Two trimmers set the zero and span of a current sensor. Once they are adjusted, vibration or a curious fitter must not turn them, so each needs something that locks its rotor to its case.

The case is 7 x 6 mm on top. The rotor, 2.9 mm across, sits in its middle, flush with the top face, and has a cross slot 2.4 mm long. Scale marks 0.15 mm deep surround it. A unit that fails its last test has to be reset, so the works must be able to reach the slot and break the lock with a screwdriver.

Sensors work in cabinets at up to 70 °C, with condensation. At 30,000 sensors a year this makes 60,000 locks, all applied by hand.

A drop of epoxy does this without another part to hold or fit. It bonds to both case and rotor, stands the heat and damp, and can be broken on purpose.

The drop is 4.6 mm across and 0.15 mm thick above the case. I set it 1.2 mm to one side of the rotor's centre, so that most of it lies on the case and reaches just to its edge. It laps only 0.25 mm over the rotor's rim and leaves the middle 2.4 mm open, which keeps the slot free for a screwdriver. The result is a C rather than a closed ring.

Where it covers the scale marks, the resin runs into them and keys the dab to the case.

The model, in CadQuery:

```python
"""Locking dab. A drop of resin across the rotor's edge and the case."""

import cadquery as cq

TRIMMER_W = 7
TRIMMER_D = 6
TRIMMER_H = 4.9
NOTCH_R, NOTCH_PITCH = 0.55, 3.2
ROTOR_D, ROTOR_SLOT, ROTOR_ANGLE = 2.9, (2.4, 0.6, 0.9), 30
TICKS, TICK_ARC, TICK_R, TICK, END_TICK_MORE = 11, 240, 2.25, (0.7, 0.3, 0.15), 0.4
DAB_D, DAB_H, DAB_X, DAB_LAP = 4.6, 0.15, -1.2, 0.25

top = cq.Workplane("XY", origin=(0, 0, TRIMMER_H))
slot_l, slot_w, slot_depth = ROTOR_SLOT
tick_l, tick_w, tick_depth = TICK

# Case and rotor share one flat top, with notches, ticks and the rotor's cross slot
trimmer = (
    top.rect(TRIMMER_W, TRIMMER_D)
    .extrude(-TRIMMER_H)
    .rarray(TRIMMER_W, NOTCH_PITCH, 2, 2)
    .circle(NOTCH_R)
    .cutBlind(-TRIMMER_H)
    .polarArray(TICK_R, 90 - TICK_ARC / 2, TICK_ARC, TICKS)
    .rect(tick_l, tick_w)
    .cutBlind(-tick_depth)
    .polarArray(TICK_R + END_TICK_MORE, 90 - TICK_ARC / 2, TICK_ARC, 2)
    .rect(tick_l, tick_w)
    .cutBlind(-tick_depth)
    .transformed(rotate=(0, 0, ROTOR_ANGLE))
    .rect(slot_l, slot_w)
    .cutBlind(-slot_depth)
    .moveTo(0, 0)
    .rect(slot_w, slot_l)
    .cutBlind(-slot_depth)
)

dab = (
    top.moveTo(DAB_X, 0)
    .circle(DAB_D / 2)
    .extrude(DAB_H, both=True)
    .cut(top.circle(ROTOR_D / 2 - DAB_LAP).extrude(DAB_H, both=True))
    .cut(trimmer)
)

result = dab
```
